- Closes the rear of a robot's base box and carries its two plug connectors, a battery board and a cell.
- Datum: the floor under the robot's middle plane; sizes are (across, up).
- Box: flat iron face, 178 wide at the top, from 11 to 198 up. Its opening is 142 by 140 about (0, 107). M4 threads at (±80, 19), (±80, 183), (±20, 19) and (±20, 189).
- Connectors at (±48, 79): each needs a cutout of 35 by 82 and four M4 screws at 32 by 103.
- Board inside: four 4.2 mm round spacers, pressed in, at 56 by 26 about (-35, 158).
- Cell holder inside: two M3 at (12, 152) and (60, 152).
- Loads: plugging and lever forces by hand.
- IP54 in oil mist. It comes off when the cell is changed.
- Gasket: closed-cell foam, 2 mm thick and 3.8 wide, to be squeezed by a third.
- Screws are set with a locking compound that also seals their holes.
- 400 a year.

The plate has to hold threads, stay flat between its screws and seal. Sheet of 5052, 5 mm thick, gives the connector screws about seven turns of M4 thread. Aluminium resists the oil uncoated, and bare metal on the box helps to earth the connectors.

Outline, screw holes and both cutouts are laser cut, which needs no tooling. The tapped holes and the reamed spacer holes follow in a jig. The plate is 174 by 184, just inside the box's edges.

For the seal a groove 4 mm wide and 1.35 deep is milled in the inner face, on a middle line of 149 by 147 round the opening. The plate then lies metal on metal, so the groove's depth sets the gasket's squeeze and not the fitter's hand. Under the groove 3.65 mm of metal remain. The threads and hollow spacers inside the gasket go right through the plate, and the compound on their screws closes them.

CAD program (FreeCAD, mm):

```python
"""Connector plate, drawn lying flat: x is across, y is up from the floor, z points out of the box; the inner face is z = 0."""

import FreeCAD as App
import Part
from FreeCAD import Vector

GASKET_SEAT = 1.35
CLEARANCE = {3: 3.4, 4: 4.5, 5: 5.5, 6: 6.6, 8: 9, 10: 11, 12: 13.5, 14: 15.5}
BOX_HALF = 90
BOX_BOTTOM = 11
BOX_TOP = 198
PLATE_CORNER_DROP, PLATE_INNER_DROP = 15, 9  # the plate's top screws below the box's top: the corner ones pass under the lid's screws, the inner ones over the gasket
REAR_OPENING = (142, 140)
REAR_OPENING_Z = 107
CONNECTOR_Y, CONNECTOR_Z, CONNECTOR_CUTOUT, CONNECTOR_SCREWS = 48, 79, (35, 82), (32, 103)  # size 16 B bulkhead housing
BOARD_SCREWS = (56, 26)
BOARD_AT = (-35, 158)
CELL_AT, CELL_HOLDER = (36, 165), (60, 18, 16)


def corners_of(wide, high, about=(0, 0)):
    return [(about[0] + i * wide / 2, about[1] + j * high / 2) for i in (-1, 1) for j in (-1, 1)]


def groove(wide, high, at, corner=8, width=4):
    """The seat of a gasket: a rounded rectangle about a point, by its middle line."""
    outer = rounded(wide + width, high + width, corner + width / 2, GASKET_SEAT, at)
    inner = rounded(wide - width, high - width, corner - width / 2, GASKET_SEAT, at)
    return outer.cut(inner)


def drilled(spots, d, thick):
    """Cutters for holes right through the plate; d is the thread if they are tapped."""
    return [Part.makeCylinder(d / 2, thick + 2, Vector(x, y, -1)) for x, y in spots]


def rounded(wide, high, corner, thick, at=(0, 0), z=0):
    """A block with rounded upright edges, centred on a point."""
    block = Part.makeBox(wide, high, thick, Vector(at[0] - wide / 2, at[1] - high / 2, z))
    return block.makeFillet(corner, [e for e in block.Edges if e.BoundBox.ZLength > thick / 2])


PLATE_MIDDLE = (BOX_BOTTOM + BOX_TOP) / 2
PLATE_SCREWS = sorted((way * y, z) for way in (-1, 1) for y, drop in ((BOX_HALF - 10, PLATE_CORNER_DROP), (20, PLATE_INNER_DROP)) for z in (BOX_BOTTOM + 8, BOX_TOP - drop))

PLATE_THICK = 5
PLATE_GROOVE = groove(REAR_OPENING[0] + 7, REAR_OPENING[1] + 7, (0, REAR_OPENING_Z))
CONNECTORS = [(i * CONNECTOR_Y, CONNECTOR_Z) for i in (-1, 1)]
CELL_SCREWS = [(CELL_AT[0] + i * (CELL_HOLDER[0] / 2 - 6), CELL_AT[1] - CELL_HOLDER[1] / 2 - 4) for i in (-1, 1)]

plate = rounded(2 * BOX_HALF - 6, BOX_TOP - BOX_BOTTOM - 3, 6, PLATE_THICK, (0, PLATE_MIDDLE))

windows = [rounded(*CONNECTOR_CUTOUT, 3, PLATE_THICK + 2, at, -1) for at in CONNECTORS]
holes = drilled(PLATE_SCREWS, CLEARANCE[4], PLATE_THICK)
connector_screws = drilled([s for at in CONNECTORS for s in corners_of(*CONNECTOR_SCREWS, at)], 4, PLATE_THICK)
spacers = drilled(corners_of(*BOARD_SCREWS, BOARD_AT), 4.2, PLATE_THICK)
battery_screws = drilled(CELL_SCREWS, 3, PLATE_THICK)

result = plate.cut(windows + holes + connector_screws + spacers + battery_screws + [PLATE_GROOVE])
Part.show(result)
```
